A hand tool of about 2.5 kg rides on a sloping 40 x 40 mm rail on our test cart. Its toe has to be held at the rail's lower end, and released by hand. Design the piece that joins toe and rail.

Take the centre of the rail's end face as datum. There is an M8 thread there. The toe's face is flush with the rail's end, with its M6 thread 72 mm above the datum, square to the rail. A hand knob with an M6 stud goes in there. The tool's two cheeks stand 44 mm apart on either side of the toe and reach past its face.

Jolts at kerbs make 4 g, so allow 100 N along the rail at the toe. It lives outdoors. 5 a year.

Both threads lie in one plane, so a flat strap is enough: 120 x 40 x 5 mm, with corners of 3 mm. It is laser-cut from 5052-H32 sheet, which stands rain unpainted, and needs no folding.

Its width matches the rail and leaves 2 mm to each of the tool's cheeks. The lower hole is 9 mm for the M8 screw, 20 mm from the end, so the strap's lower edge is flush with the rail. The upper hole is 6.6 mm for the knob's stud, 72 mm further up, with 28 mm of strap beyond it for the knob to bear on.

A jolt down the rail pushes the strap off the rail's end, where only the M8 screw holds it. So it bends most at that screw, 72 mm below the toe's thread, where the 9 mm hole leaves 31 mm of width: 100 x 72 / (31 x 5² / 6) = 56 MPa, well below yield.

The part in FreeCAD (millimetres):

```python
"""Rail end. x runs up the strap from the middle of its lower edge, and z away from the rail; the brief's datum lies at (20, 0, 0)."""

import FreeCAD as App
import Part
from FreeCAD import Vector

CLEARANCE = {3: 3.4, 4: 4.5, 5: 5.5, 6: 6.6, 8: 9, 10: 11}
GRID = 40
RAIL_END_H = 120
STRAP_T = 5
CLAW_TOE = 72

length = RAIL_END_H
width = GRID
t = STRAP_T
holes = [([(GRID / 2, 0)], CLEARANCE[8]), ([(GRID / 2 + CLAW_TOE, 0)], CLEARANCE[6])]
corner = 3

strap = Part.makeBox(length, width, t, Vector(0, -width / 2, 0))
upright = [e for e in strap.Edges if abs(e.BoundBox.ZLength - t) < 1e-3]
strap = strap.makeFillet(corner, upright)

for places, d in holes:
    for x, y in places:
        strap = strap.cut(Part.makeCylinder(d / 2, t + 2, Vector(x, y, -1)))

result = strap
Part.show(result)
```
